Design the plate under the outer end of a welded panel support. The datum is the axis of an upright support rod; x runs outward, y along the machine.

Two tubes run in x, at y -247 to -207 and y 208 to 248, and end at x 80. A cross tube joins them at x 40 to 80. All their undersides are level, and the plate is welded beneath them. The rod's M16 end comes up through the plate, with a nut on top, and pushes up with 600 N.

Beyond the tubes, two upright brackets stand on the plate. Each is 52 mm wide, centred at x 115, and 6 mm thick, with outer faces at y -247 and 248. They hold a roller that carries 500 N. Indoor use; 300 a year.

The plate has two jobs: it brings the rod's push into the tubes, and it carries the roller brackets past the tube ends. One flat piece of 6 mm S235, laser cut, does both.

The rod stands 40 mm inside the cross tube, so the plate bends with 600 × 40 = 24 Nm. Even if only 100 mm of its width worked, that is 24,000 / 600 = 40 MPa. If the whole 500 N bears on one bracket, 35 mm beyond the tubes, the plate bends there with 500 × 35 = 17.5 Nm. The bracket's 52 mm run in x, so across the bend it is only 6 mm thick; it stands 10 mm from the plate's edge and 9 mm from the tubes. Even if the load spreads over no more than 10 + 6 + 9 = 25 mm, that is 17,500 / 150 = 117 MPa, half of S235's yield of 235 MPa.

It measures 185 × 515 mm. At the outer end it stands 10 mm proud of the tubes, as a ledge for the weld. Toward the rod it narrows to 395 mm, since the corners there would carry nothing. The rod's hole is 16.5 mm, so the M16 thread drops through after welding.

The model, in FreeCAD:

```python
"""Roller plate. The rod's axis is at ROD_AT, not at the origin; outward is -X, and the top face lies at Z 0."""

import FreeCAD as App
import Part
from FreeCAD import Vector

CARRIAGE_X = (-45, 224)
RIG_X = (-690, CARRIAGE_X[0])
RIG_Y = (430, 925)
ROLLER_X = -725
ROD_AT = (-610, 677)


def upright_edges(shape, x):
    """The edges along Z that stand at the given X."""
    found = []
    for edge in shape.Edges:
        a, b = edge.Vertexes[0].Point, edge.Vertexes[-1].Point
        if abs(a.x - x) < 1e-4 and abs(b.x - x) < 1e-4 and abs(a.y - b.y) < 1e-4:
            found.append(edge)
    return found


points = [
    Vector(ROLLER_X - 35, RIG_Y[0] - 10, -6),
    Vector(RIG_X[0] + 20, RIG_Y[0] - 10, -6),
    Vector(ROD_AT[0] + 35, RIG_Y[0] + 50, -6),
    Vector(ROD_AT[0] + 35, RIG_Y[1] - 50, -6),
    Vector(RIG_X[0] + 20, RIG_Y[1] + 10, -6),
    Vector(ROLLER_X - 35, RIG_Y[1] + 10, -6),
]
plate = Part.Face(Part.makePolygon(points + points[:1])).extrude(Vector(0, 0, 6))
plate = plate.makeFillet(8, upright_edges(plate, ROLLER_X - 35))
plate = plate.makeFillet(20, upright_edges(plate, ROD_AT[0] + 35))

result = plate.cut(Part.makeCylinder(16.5 / 2, 8, Vector(*ROD_AT, -7)))
Part.show(result)
```
